One of two arms that set a pair of telescopes to the wearer's eyes. Datum: the knob's axis; x outward, y toward the wearer, z up. 30,000 a year.

- It slides from 2.5 mm inward to 10 mm outward in a 31 mm sleeve with its roof at z 2.5. Side guides are at y 5.5, and at y −4.4 above z 1.55.
- Pinion: module 0.4, 13 teeth, shift 0.35, 20°, drafted, z −2.2 to 2.3. It drives this arm from its rear side. The knob's shoulder presses on z 2.3.
- The other arm moves oppositely underneath. It offers a strip at z −1.5 behind the pinion; its rack before the pinion rises to z 1.4.
- A leaf spring, 16 × 0.8 mm, pushes from y 4.7 against the rear guide.
- The telescope, 17 g, seats at z −3.7. Its M3 screw is at x 24.3, y 6.6. It swivels 7° about a 2.5 × 2 mm peg at x 23.8, y −2.9, which carries the screw outward from x 23.8.

Teeth, guides and sliding faces in one piece point to moulded acetal: it slides well and hardly swells.

The arm is a plate 2.25 mm thick, up to z 2.3, with a 19.6 × 5.6 mm slot for the pinion. The teeth are on the slot's rear side, on a rack 3.8 mm high that rests on the other arm's strip. Before the pinion the plate thins to 0.9 mm, and lies on the other rack. The tooth gaps are widened by 0.14 mm and the tips cut by 0.05 mm, because a drafted pinion is thicker at its top and would otherwise bind.

The spring's pocket is at the top of the rear edge, level with the front guide. The push therefore runs straight across and doesn't twist the arm.

The head is 7.2 mm wide and 6 mm high, cored from below. A 2.65 mm hole takes the peg. The clamping screw passes through a slot 4.2 mm long, whose ends stop the swivel at 7°.

CAD program (FreeCAD, mm):

```python
"""Right arm."""

import math
import FreeCAD as App
import Part
from FreeCAD import Vector

DRAFT = 0.6
HOUSING_L, HOUSING_W, HOUSING_H, HOUSING_WALL = 31, 13.2, 7, 1
SLIDE_PLAY, RAIL_W, STRIP_T = 0.1, 0.8, 0.9
LAND_H = 0.1
LEAF_X = 3.1
LEAF_L = 16
LEAF_W = 0.8
LEAF_POCKET = 0.6
SCOPE_X, SCOPE_Y, TOE_IN, SWIVEL = 24.3, 6.6, 3, 7
ARM_W, ARM_FRONT, ARM_LOW = 7.2, -5.9, -3.7
STROKE_IN, STROKE_OUT = 2.5, 10  # pupil distance 45 to 70
MODULE, TEETH, SHIFT, PRESSURE = 0.4, 13, 0.35, 20
BACKLASH, TIP_CUT = 0.14, 0.05  # off the racks' flanks and tips, with room for the pinion's draft
STUD_D = 3
PEG_D = 2.5
PEG_Y = 9.5
PEG_PLAY = 0.15
SLEEVE_W, SLEEVE_H = HOUSING_W - 2 * HOUSING_WALL, HOUSING_H - 2 * HOUSING_WALL
GUIDE_Y, GUIDE_Z = SLEEVE_W / 2 - LAND_H, LAND_H - SLEEVE_H / 2  # faces of the side and floor lands
ARM_TOP, ARM_HALF = SLEEVE_H / 2 - 2 * SLIDE_PLAY, GUIDE_Y - 2 * SLIDE_PLAY
ARM_MID = (ARM_TOP + GUIDE_Z) / 2
LEDGE_Y = RAIL_W + SLIDE_PLAY - ARM_HALF  # the land that guides the upper arm
ARM_TAIL = 2 * (STROKE_IN + SLIDE_PLAY) - SCOPE_X + ARM_W / 2  # stays clear of the other arm's head
LEAF_Y = ARM_HALF - LEAF_POCKET
LEAF_Z = ARM_TOP - ARM_MID - LEAF_W / 2  # above ARM_MID, level with the land that takes the leaf's push
PITCH_R = MODULE * TEETH / 2
DATUM = PITCH_R + SHIFT * MODULE
RACK_TIP, RACK_ROOT, RACK_DEEP = DATUM - MODULE + TIP_CUT, DATUM + 1.25 * MODULE, ARM_TOP - ARM_MID - STRIP_T
RACK_REACH = STROKE_OUT + math.pi * MODULE
PEG_AT = (
    SCOPE_X - PEG_Y * math.sin(math.radians(TOE_IN)),
    SCOPE_Y - PEG_Y * math.cos(math.radians(TOE_IN)),
)


def post(levels):
    """An arm's head, round about the thumbscrew; each level is (height, inset)."""
    wires = []
    for z, inset in levels:
        r, front = ARM_W / 2 - inset, ARM_FRONT + inset
        right, left = Vector(SCOPE_X + r, SCOPE_Y, z), Vector(SCOPE_X - r, SCOPE_Y, z)
        sides = [right, Vector(SCOPE_X + r, front, z), Vector(SCOPE_X - r, front, z), left]
        edges = [Part.LineSegment(a, b).toShape() for a, b in zip(sides, sides[1:])]
        edges.append(Part.Arc(left, Vector(SCOPE_X, SCOPE_Y + r, z), right).toShape())
        wires.append(Part.Wire(edges))
    return Part.makeLoft(wires, True, True)


def nest():
    """Where the arm is thinned from below to a strip, which lies on the other arm's rack."""
    end, rear = RACK_REACH + 2 * STROKE_IN + 0.3, 2 * SLIDE_PLAY - RACK_TIP
    return Part.makeBox(
        2 * HOUSING_L, ARM_HALF, 2 * RACK_DEEP, Vector(end - 2 * HOUSING_L, rear - ARM_HALF, ARM_MID - RACK_DEEP)
    )


def leaf_pocket():
    """Where an arm's side spring lies, behind its rack; open toward the sleeve's roof."""
    length = LEAF_L + 2 * SLIDE_PLAY
    return Part.makeBox(length, 2, 4, Vector(-LEAF_X - length / 2, LEAF_Y, ARM_MID + LEAF_Z - LEAF_W / 2))


def make_right_arm():
    """The right arm, which lies on top, with its teeth behind the pinion.
    Its side spring presses the edge opposite the rack on to a land of the sleeve, in line with that land, so the arm isn't twisted."""
    inner, pitch, slope = SCOPE_X - ARM_W / 2, math.pi * MODULE, math.tan(math.radians(PRESSURE))
    arm = Part.makeBox(
        inner + 1 - ARM_TAIL,
        ARM_HALF - LEDGE_Y,
        ARM_TOP - ARM_MID - SLIDE_PLAY,
        Vector(ARM_TAIL, LEDGE_Y, ARM_MID + SLIDE_PLAY),
    )
    rack = Part.makeBox(
        HOUSING_L / 2 + RACK_REACH,
        ARM_HALF - RACK_TIP,
        2 * RACK_DEEP,
        Vector(-RACK_REACH, RACK_TIP, ARM_MID - RACK_DEEP),
    )
    arm = arm.fuse(rack).cut(nest()).removeSplitter()

    # window for the pinion, with the gaps between the teeth along its rear edge
    left, right = -STROKE_OUT - DATUM - 2 * MODULE, STROKE_IN + DATUM + 2 * MODULE
    gap = [
        (way * (pitch / 4 + BACKLASH / 2 + (DATUM - y) * slope), y)
        for way, y in ((-1, RACK_TIP), (-1, RACK_ROOT), (1, RACK_ROOT), (1, RACK_TIP))
    ]
    teeth = [(k * pitch + x, y) for k in range(-10, 4) for x, y in gap]
    outline = [(left, -RACK_ROOT), (left, RACK_TIP), *teeth, (right, RACK_TIP), (right, -RACK_ROOT)]
    points = [Vector(x, y, -SLEEVE_H) for x, y in outline]
    window = Part.Face(Part.makePolygon(points + points[:1])).extrude(Vector(0, 0, 2 * SLEEVE_H))
    arm = arm.cut(window)

    arm = arm.fuse(post([(ARM_LOW, 0.07), (0, 0), (ARM_TOP - 0.3, 0.04), (ARM_TOP, 0.3)])).removeSplitter()
    arm = arm.cut(leaf_pocket())

    # its ends stop the swivel
    swing = PEG_Y * math.sin(math.radians(SWIVEL))
    r = (STUD_D + 0.2) / 2
    x1, x2 = PEG_AT[0] + 0.1, PEG_AT[0] + swing - 0.1
    a, b = Vector(x1, SCOPE_Y - r, -10), Vector(x2, SCOPE_Y - r, -10)
    c, d = Vector(x2, SCOPE_Y + r, -10), Vector(x1, SCOPE_Y + r, -10)
    slot_wire = Part.Wire(
        [
            Part.LineSegment(a, b).toShape(),
            Part.Arc(b, Vector(x2 + r, SCOPE_Y, -10), c).toShape(),
            Part.LineSegment(c, d).toShape(),
            Part.Arc(d, Vector(x1 - r, SCOPE_Y, -10), a).toShape(),
        ]
    )
    arm = arm.cut(Part.Face(slot_wire).extrude(Vector(0, 0, 20)))

    # hole for the barrel's peg, and a pocket that cores the head
    depth = -ARM_LOW + 0.5
    narrowing = depth * math.tan(math.radians(DRAFT))
    peg_r = (PEG_D + PEG_PLAY) / 2
    peg_hole = Part.makeCone(peg_r, peg_r - narrowing, depth, Vector(PEG_AT[0], PEG_AT[1], ARM_LOW))
    u, v = ARM_W / 4, (PEG_Y / 2 - 0.5) / 2
    core = Part.makeWedge(
        -u, 0, -v, narrowing - v, narrowing - u, u, depth, v, v - narrowing, u - narrowing
    )  # narrows along y, then is stood upright
    core.rotate(Vector(0, 0, 0), Vector(1, 0, 0), 90)
    core.translate(Vector(SCOPE_X, SCOPE_Y - PEG_Y / 2, ARM_LOW))
    return arm.cut(peg_hole).cut(core).removeSplitter()


result = make_right_arm()
Part.show(result)
```
